One layer of a servo motor's 65 mm stator stack, which is also the motor's outer wall and carries its clamping force. Inside turns a six-pole rotor, 50.8 mm across, with about 1.07 mWb a pole at 150 Hz; nine coils of 58 turns of 0.71 mm wire span 60 degrees each, with one coil side to a slot. End shields 96 mm across flats 59 mm wide meet the stack, the front one drafted down to 95.3 mm at the joint, M5 screws pass at (20, 43) mm from the axis and its quarter turns, 3 mm pins enter at (±45, 0), and M6 bolts with 10 mm heads need a free way on a 100 mm circle at 45 degrees; 2.6 million layers a year.

Alternating flux at 150 Hz calls for thin, coated electrical steel, here 0.5 mm M400-50A, and millions a year call for a progressive die. A 52 mm bore leaves 0.6 mm of air.

The 18 slots lie between parallel teeth 4.2 mm wide. Three teeth share a pole's flux, on average 1.07 mWb / (3 x 4.2 x 65 mm) = 1.3 T. The slots end at 39.4 mm radius. That leaves about 5 mm of iron at the bolt channels, where half the flux gives 1.6 T.

There are eight screw holes for four screws, so a sheet fits either way up and turning some over evens out the strip's wedge. The pin holes also serve for stacking. Four small grooves in the edge, 0.5 mm deep, take the laser seams that join the sheets. The outline is 0.15 mm inside the shields' nominal one, which leaves room for a sealing coat. At the front joint the shield's draft leaves the sheets about 0.2 mm proud of it on each flat, and the coat about 0.3 mm.

The model, in FreeCAD:

```python
"""Stator lamination."""

import math
import FreeCAD as App
import Part
from FreeCAD import Vector

BODY = 96  # across the flats
FLAT = 59  # width of a flat, between two corner channels
CHANNEL_R = 7.5
BEVEL = 1.5  # on the long edges of front shield and stator
COAT = 0.15  # resin and paint on the stack
TIE = (20, 43)  # place of a tie screw; each set of screws repeats by quarter turns
DOWEL = (45, 0)
DOWEL_D = 3
CLEARANCE = {2.5: 2.9, 3: 3.4, 4: 4.5, 5: 5.5}
SHEET_T = 0.5
SLOTS = 18
SLOT_PITCH = 360 / SLOTS
BORE_D, TOOTH_W, SLOT_MOUTH, SLOT_FROM, SLOT_TO, SLOT_R = 52, 4.2, 2, 27.2, 39.4, 2
WELD_Y, WELD_R, WELD_DEPTH = 42, 1, 0.5  # four grooves for the laser seams that join the sheets
OVER = 1  # punches stand out this far on both sides of the sheet

ORIGIN = Vector(0, 0, 0)
AXIS = Vector(0, 0, 1)


def tan(angle):
    return math.tan(math.radians(angle))


def polar(radius, angle):
    return radius * math.cos(math.radians(angle)), radius * math.sin(math.radians(angle))


def around(point, count=4):
    """A point and its copies at even turns about the axis."""
    return [polar(math.hypot(*point), math.degrees(math.atan2(point[1], point[0])) + 360 * k / count) for k in range(count)]


TIES = around(TIE)
DOWELS = around(DOWEL, 2)
SPARE_TIES = around((-TIE[0], TIE[1]))


def upright_edges(shape):
    """The edges along Z, from the nearest to the axis to the farthest."""
    edges = [e for e in shape.Edges if e.BoundBox.ZLength > SHEET_T / 2]
    return sorted(edges, key=lambda e: math.hypot(e.CenterOfMass.x, e.CenterOfMass.y))


def body(inset=0):
    """The body's cross: four flats, with a channel at each corner for the mounting screws and their key."""
    length, width = BODY - 2 * inset, FLAT - 2 * inset
    along_x = Part.makeBox(length, width, SHEET_T, Vector(-length / 2, -width / 2, 0))
    along_y = Part.makeBox(width, length, SHEET_T, Vector(-width / 2, -length / 2, 0))
    cross = along_x.fuse(along_y).removeSplitter()
    cross = cross.makeFillet(CHANNEL_R + inset, upright_edges(cross)[:4])
    return cross.makeChamfer(BEVEL, upright_edges(cross)[-8:])


def slot_half_width(radius):
    """Between parallel teeth."""
    return radius * tan(SLOT_PITCH / 2) - TOOTH_W / 2 / math.cos(math.radians(SLOT_PITCH / 2))


def slot_punch():
    """A whole slot on +X, with its mouth open to the bore."""
    height = SHEET_T + 2 * OVER
    start, end = slot_half_width(SLOT_FROM), slot_half_width(SLOT_TO)
    points = [
        Vector(SLOT_FROM, -start, -OVER),
        Vector(SLOT_TO, -end, -OVER),
        Vector(SLOT_TO, end, -OVER),
        Vector(SLOT_FROM, start, -OVER),
    ]
    slot = Part.Face(Part.makePolygon(points + points[:1])).extrude(Vector(0, 0, height))
    slot = slot.makeFillet(SLOT_R, upright_edges(slot)[-2:])
    mouth = Part.makeBox(SLOT_FROM - BORE_D / 2 + 2, SLOT_MOUTH, height, Vector(BORE_D / 2 - 1, -SLOT_MOUTH / 2, -OVER))
    return slot.fuse(mouth).removeSplitter()


def round_punch(radius, x=0, y=0):
    return Part.makeCylinder(radius, SHEET_T + 2 * OVER, Vector(x, y, -OVER))


sheet = body(inset=COAT)

weld_x = FLAT / 2 + WELD_R - WELD_DEPTH - COAT
for y in (-WELD_Y, WELD_Y):
    groove = round_punch(WELD_R, weld_x, y)
    sheet = sheet.cut([groove, groove.rotated(ORIGIN, AXIS, 180)])

sheet = sheet.cut(round_punch(BORE_D / 2))
slot = slot_punch()
sheet = sheet.cut([slot.rotated(ORIGIN, AXIS, k * SLOT_PITCH) for k in range(SLOTS)])

# a sheet fits either way up, which evens out the strip's wedge
holes = [round_punch(CLEARANCE[5] / 2, x, y) for x, y in TIES + SPARE_TIES]
# for the stacking pins, and then the dowels
holes += [round_punch(DOWEL_D / 2, x, y) for x, y in DOWELS]
sheet = sheet.cut(holes)

result = sheet.removeSplitter()
Part.show(result)
```
